We need 15,000 of these a year: half rings of fixed blades that sit between the rows of a one-piece turbopump rotor and pass gas down from row to row.

From the underside of the rim, the row below runs at -0.8 mm and the row above at +3.6 mm. Rotor blades are 100 mm across, mostly at 16 to 20°, and turn anticlockwise seen from above. Between the rows the rotor's core is 46 mm across. The halves slide in from opposite sides.

The rim, 0.6 mm thick, is clamped between rings of 101.2 mm bore, inside a skirt of 105.5 mm bore. A sudden inrush can put 375 mbar across the part, and it must not touch the rotor. High vacuum, so nothing that outgasses.

At 15,000 a year a press tool pays, and bare 304 sheet is clean in vacuum. One 0.6 mm blank gives rim, inner ring and 15 vanes, each cut free on three sides and bent up from its spoke in the die.

The vanes lean at 17°, against the rotor's blades. The longest rise to 2.8 mm, which leaves 0.8 mm to the row above, the same as below. Their inside bend radius is one sheet thickness.

Spokes are 0.8 mm wide and broaden into the rim, where an inrush bends them most. I estimate 0.75 mm of movement at 375 mbar, inside the 0.8 mm gap by only 0.05 mm, so it wants a test.

The bore is 50 mm, 2 mm clear of the core all round. The outside is 105.1 mm, loose in the skirt. Each half stops 0.15 mm short of the middle so that the pair never jams.

CAD program (build123d, mm):

```python
"""Flat stator half."""

from math import cos, radians, tan
from build123d import *

SHEET, STATOR_D, STATOR_BORE, VANES, VANE_TIP_R, VANE_STEP = 0.6, 105.1, 50, 15, 49, 11.7
SPOKE, GUSSET_W, GUSSET_L, VANE_SLOT, VANE_BEND_R, SPLIT = 0.8, 3, 5, 0.9, 0.6, 0.3
VANE_K = 0.38  # neutral fibre in the bend
FLAT = (30, 17)


def vane_places():
    return [Rot(0, 0, (VANES / 2 - i) * VANE_STEP) for i in range(VANES)]


def window(inner, clear):
    """Corners of a vane's window, or of the vane, which lies so far clear inside it. The next spoke widens into the rim."""
    near, knee, far = inner - VANE_SLOT + clear, VANE_TIP_R + VANE_SLOT - GUSSET_L, VANE_TIP_R + VANE_SLOT - clear

    def edge(r):
        gusset = GUSSET_W * max(r - knee, 0) / GUSSET_L
        return r, (SPOKE / 2 + clear) / cos(radians(VANE_STEP)) - r * tan(radians(VANE_STEP)) + gusset
    return [(near, -SPOKE / 2), edge(near), edge(knee), edge(far), (far, -SPOKE / 2)]


def bend_length(angle):
    return radians(angle) * (VANE_BEND_R + VANE_K * SHEET)


def stator_half(inner, angle):
    """A half ring of sheet. Each vane is bent up from its spoke and leans against the rotor's blades.
    An inrush of air, 375 mbar across a stage, bends it less than its gap."""
    root = -SPOKE / 2
    hinge = Axis((0, root, SHEET + VANE_BEND_R), (-1, 0, 0))
    with BuildPart() as vane:
        with BuildSketch(Plane.XZ.offset(-root)):
            with Locations((inner, 0)):
                Rectangle(VANE_TIP_R - inner, SHEET, align=Align.MIN)
        revolve(axis=hinge, revolution_arc=angle)
        with BuildSketch(mode=Mode.PRIVATE) as flap:
            Polygon(*[(r, min(y + bend_length(angle), root)) for r, y in window(inner, VANE_SLOT)], align=None)
        extrude(flap.sketch.rotate(hinge, angle), SHEET)
    with BuildPart() as half:
        with BuildSketch():
            Circle(STATOR_D / 2)
            Circle(STATOR_BORE / 2, mode=Mode.SUBTRACT)
            split(bisect_by=Plane.YZ.offset(SPLIT / 2))
            with Locations(*vane_places()):
                Polygon(*window(inner, 0), align=None, mode=Mode.SUBTRACT)
        extrude(amount=SHEET)
        with Locations(*vane_places()):
            add(vane.part)
    return half.part


result = stator_half(*FLAT)
```
